The rotor core of an eight-pole servo motor is built from sheets, 60 mm in all, on a shaft ground to 32 p6. It comes in three packs of 20 mm. To cancel cogging, each pack must stand 5° on from the last, and all three should use the same sheet, since 8,000 motors a year take close to a million.

Every pack carries eight flat-backed magnets, 18 mm wide and 3.7 mm thick at their middle, whose curved faces lie on a 56 mm circle. They are bonded through a 0.1 mm film wrapped round the pack, and need something to place them sideways. The packs are lined up by 4 mm pins along the shaft.

The sheet is M400-50A, 0.5 mm thick, stamped in a progressive die. Forty are baked into a pack, whose bore is then ground to 32 mm to fit the shaft. The sheet is stamped with a bore of 31.8 mm, which leaves 0.1 mm all round for this. Stamped at 32 mm, it would leave nothing to grind: the shaft is only 0.026 to 0.042 mm over that size, so a bore ground wider by 0.05 mm would lose its grip.

Eight flats lie 24.2 mm from the axis: 28 mm less the magnet and its film. Ridges 0.9 mm high between them leave pockets 18.3 mm wide, so each magnet finds its place with 0.15 mm to either side, most of which the film takes up.

The 5° step comes from the pin holes. Nine of them are spaced by 40°, while the poles are spaced by 45°. A pack turned back by one hole still fits the same pins, and its poles stand 5° on. Each north then lands where a south belongs, so the middle pack must be built with its north and south magnets exchanged; otherwise it works against the other two. The third pack, turned back by two holes, is built like the first. The holes are 4 mm wide and 20 mm from the axis, which leaves 2 mm of iron towards the ground bore and 2.2 mm towards the flats.

The model, in build123d:

```python
"""Rotor lamination."""

import math
from functools import cache
from build123d import *

SHEET = 0.5
TEETH = 12
POLES = 8
CORE_FLAT = 24.2
ROTOR_D = 56
PACKS = 3
MAGNET_W = 18
MAGNET_PLAY = 0.15
RIDGE_H = 0.9
SKEW = 360 / math.lcm(TEETH, POLES) / PACKS
INDEX_PITCH = 360 / POLES - SKEW
INDEX_AT = 20
INDEX_HOLE = 4
SEAT_D = 32
BORE_STOCK = 0.1  # all round, ground off once the pack is baked


def polar(r, angle):
    return r * math.cos(math.radians(angle)), r * math.sin(math.radians(angle))


INDEX_HOLES = [polar(INDEX_AT, INDEX_PITCH * k) for k in range(round(360 / INDEX_PITCH))]


@cache
def rotor_rim():
    """Eight flats, with a ridge between neighbours that places the magnets."""
    with BuildSketch() as rim:
        Circle(math.hypot(CORE_FLAT + RIDGE_H, MAGNET_W / 2 + MAGNET_PLAY))
        with PolarLocations(CORE_FLAT, POLES):
            Rectangle(ROTOR_D / 4, MAGNET_W + 2 * MAGNET_PLAY, align=(Align.MIN, Align.CENTER), mode=Mode.SUBTRACT)
        fillet(rim.vertices(), 0.25)
    return rim.sketch


with BuildPart() as sheet:
    with BuildSketch():
        add(rotor_rim())
        Circle(SEAT_D / 2 - BORE_STOCK, mode=Mode.SUBTRACT)
        with Locations(*INDEX_HOLES):
            Circle(INDEX_HOLE / 2, mode=Mode.SUBTRACT)
    extrude(amount=SHEET)

result = sheet.part
```
